Friction lining for an air-applied disc brake that holds an arm's joint still; it rarely slips. It is bonded to the face of an aluminium ring piston, 158 outside, with a recess of 100 in the middle. The piston's rim has two opposite notches, 19 wide, starting 75.2 mm from the axis, which must stay open for two fixed dogs, 16 wide, that reach in to 77 mm from the axis. The steel disc opposite is 160 outside and 102 inside.

The piston presses with 9 kN and must hold at least 170 N m with a friction of 0.28. With the brake off, piston face and disc are 4 mm apart, and 1 mm of that is to be free gap. The piston can travel 3.5 mm in all, and metal must never touch the disc. The yearly need is 120.

At a fixed thrust, only the mean radius adds torque. A lining over the whole face, 158 to 100, has a mean radius of 64.5 mm and holds 9,000 × 0.28 × 0.0645 = 163 N m, which is too little. A narrow ring of 158 to 128 works at 71.5 mm and holds 180 N m. Its pressure is about 1.4 MPa.

The sheet is 3 mm thick, which leaves the 1 mm gap. After that gap the piston has 2.5 mm of travel for wear, so it stops with 0.5 mm of lining left and the metal never meets. But there the piston rests on its stop and the brake no longer holds. The lining must be changed before that, when the free gap has grown to 3 mm and 1 mm of lining is left.

The ring is milled from friction-grade phenolic laminate with a 4 mm cutter, with the piston's two notches cut into its rim. A laser would char the resin and give off harmful fumes. It has no holes, as it is bonded. The friction has to be confirmed on the sheet that is bought.

CAD program (build123d, mm):

```python
"""Lining."""

from build123d import *

CHAMBER_BORE = 150
DOG_W = 16
BRAKE_PISTON_D = 158
LINING_D = BRAKE_PISTON_D
LINING_BORE = 128
LINING_T = 3
NOTCH_W, NOTCH_R = DOG_W + 3, CHAMBER_BORE / 2 + 0.2  # clears the dog by 1 or more, at its corners too


def dog_notches():
    with BuildSketch() as notches:
        with Locations((0, NOTCH_R + NOTCH_W / 2), (0, -NOTCH_R - NOTCH_W / 2)):
            RectangleRounded(NOTCH_W, NOTCH_W, 2.5)
    return notches.sketch


with BuildPart() as lining:
    with BuildSketch():
        Circle(LINING_D / 2)
        Circle(LINING_BORE / 2, mode=Mode.SUBTRACT)
        add(dog_notches(), mode=Mode.SUBTRACT)
    extrude(amount=LINING_T)

result = lining.part
```
